- Ground foot for a hydraulic levelling jack. Three jacks a rig, so 120 a year.
- The jack's rod ends in a steel ball, 34.8 mm diameter, on a neck of 26 that stays straight to 24 mm above the ball's centre.
- The foot must lie flat on ground that slopes up to 12 degrees any way, under load.
- Load: 59 kN down. On soil it stands on timber, which takes about 4 MPa.
- When the jack lifts, the foot hangs from the ball with only its own weight. Fully raised, the cylinder's underside is 38 mm above the ball's centre.
- It works in mud and grit, and must come off for cleaning.

The timber sets the sole: 59 kN on a 150 mm disc is 3.3 MPa. Everything is round, so the foot is turned from S355 and zinc plated.

A socket of 35 mm takes the ball, with its centre 32 above the sole. A 16 mm pocket under it holds grease. What remains of the seat carries 59,000 / 761 mm² = 78 MPa. The disc is 18 thick at the 70 mm boss and thins to 6 at the rim, as the bending does.

The boss ends 20 mm above the ball's centre, which leaves 18 under the raised cylinder. At 12 degrees the neck just clears the bore, whose mouth is opened to 37.

A snap ring of 2.5 mm wire sits in a groove 8 mm above the centre. It carries only the hanging foot, and can be sprung out to clean the socket.

The part in CadQuery (millimetres):

```python
"""Jack foot. It lies flat on sloping ground, and hangs on the ball by its snap ring."""

import math

import cadquery as cq

FOOT_D, FOOT_BOSS_D, FOOT_H = 150, 70, 52
BALL_Z = 32
FOOT_SOCKET = 35
FOOT_POCKET = (16, 18)
FOOT_RING, FOOT_RING_Z, FOOT_GROOVE = 2.5, BALL_Z + 8, 3  # snap ring DIN 7993 B 35


def pocket(d, depth, z):
    """A round cutter that goes down from z."""
    return cq.Workplane("XY", origin=(0, 0, z)).circle(d / 2).extrude(-depth)


bore = FOOT_SOCKET
r = bore / 2
profile = [(0, 0), (FOOT_D, 0), (FOOT_D, 6), (FOOT_BOSS_D, 18), (FOOT_BOSS_D, FOOT_H - 3), (FOOT_BOSS_D - 6, FOOT_H), (bore + 2, FOOT_H), (bore, FOOT_H - 1), (bore, BALL_Z)]  # (diameter, z)
foot = (
    cq.Workplane("XZ")
    .polyline([(d / 2, z) for d, z in profile])
    .threePointArc((r * math.sqrt(0.5), BALL_Z - r * math.sqrt(0.5)), (0, BALL_Z - r))
    .close()
    .revolve(360, (0, 0, 0), (0, 1, 0))
    .cut(pocket(*FOOT_POCKET, BALL_Z))
    .cut(pocket(bore + FOOT_RING, FOOT_GROOVE, FOOT_RING_Z + FOOT_GROOVE / 2))
)

result = foot
```
